The outlet of a jaw crusher is set by packing plates between a sliding seat and the frame's rear beam. This one must take up 8 mm and carry 552 kN of horizontal thrust, with rare peaks of 860 kN. Heights are from the ledges it stands on, which are 890 mm apart. The beam's bearing face is 820 mm wide and reaches up to 281 mm. Guides above leave 940 mm for the part to be lifted out. Three bars cross the space and stay in place: a 36 mm screw in the middle at 121 mm, and 24 mm bolts 270 mm to each side at 151 mm. The beam's top edge is notched for lifting hooks 180 mm to each side of the middle, 80 mm wide and 45 mm deep. One person changes it by hand, outdoors, with greasy gloves. 120 a year.

The part is a flat plate loaded only in compression, so S235 is enough. Over the bearing face, less slots and notches, even the peak gives under 5 MPa. Laser cutting makes the whole outline in one step from 8 mm plate, with no tooling.

At 930 mm wide it rests 20 mm on each ledge and still passes up between the guides with 5 mm a side. Its 281 mm height brings it level with the top of the beam's face.

The three slots are open at the bottom, so the plate lifts off over the screw and bolts while they stay in place. They are 42 and 28 mm wide, which leaves 3 and 2 mm a side.

Two hook slots, 60 × 20 mm, are centred 25 mm below the top edge, opposite the beam's notches. The plate weighs about 15 kg, which one person can lift. The outer corners are rounded to 8 mm for handling.

The part in FreeCAD (millimetres):

```python
"""Thick shim, drawn lying flat: y runs up from its lower edge, which stands on the ledges.

ABUTMENT_TOP, GUIDE_Z, SHIM_FOOT, JACK_Z and DRAW_Z are heights over the frame's foot, 94 mm below the ledges.
"""

import FreeCAD as App
import Part
from FreeCAD import Vector

ABUTMENT_TOP = 375
GUIDE_Z = (100, 381)
GUIDE_RELIEF = 6
SLOT_X = 180
SHIMS, SHIM_HALF = (8, 8, 8, 2, 2, 2), 465  # all in for a gap of 25 between new plates; each 2 taken out widens it by 2.3
SHIM_FOOT, SHIM_HOOK, SHIM_HOOK_DROP = GUIDE_Z[0] - GUIDE_RELIEF, (60, 20), 25
JACK_D = 36
JACK_Z = 215
DRAW_D = 24
DRAW_X = 270
DRAW_Z = 245
SIDES = (1, -1)
thick = max(SHIMS)

height = ABUTMENT_TOP - SHIM_FOOT


def slot(start, end, width):
    """A round-ended slot through the plate, between two end centres."""
    tip = (end - start) * (width / 2 / (end - start).Length)
    side = Vector(-tip.y, tip.x, 0)
    wire = Part.Wire([
        Part.LineSegment(start - side, end - side).toShape(),
        Part.Arc(end - side, end + tip, end + side).toShape(),
        Part.LineSegment(end + side, start + side).toShape(),
        Part.Arc(start + side, start - tip, start - side).toShape(),
    ])
    return Part.Face(wire).extrude(Vector(0, 0, thick))


plate = Part.makeBox(2 * SHIM_HALF, height, thick, Vector(-SHIM_HALF, 0, 0))
jack = JACK_Z - SHIM_FOOT
plate = plate.cut(slot(Vector(0, -jack, 0), Vector(0, jack, 0), JACK_D + 6))
draw = DRAW_Z - SHIM_FOOT
for s in SIDES:
    plate = plate.cut(slot(Vector(s * DRAW_X, -draw, 0), Vector(s * DRAW_X, draw, 0), DRAW_D + 4))

corners = [e for e in plate.Edges
           if e.BoundBox.ZLength > thick / 2 and not 1 < e.CenterOfMass.y < height - 1]
plate = plate.makeFillet(8, corners)

reach = (SHIM_HOOK[0] - SHIM_HOOK[1]) / 2
for s in SIDES:
    hook = Vector(s * SLOT_X, height - SHIM_HOOK_DROP, 0)
    plate = plate.cut(slot(hook - Vector(reach, 0, 0), hook + Vector(reach, 0, 0), SHIM_HOOK[1]))

result = plate
Part.show(result)
```
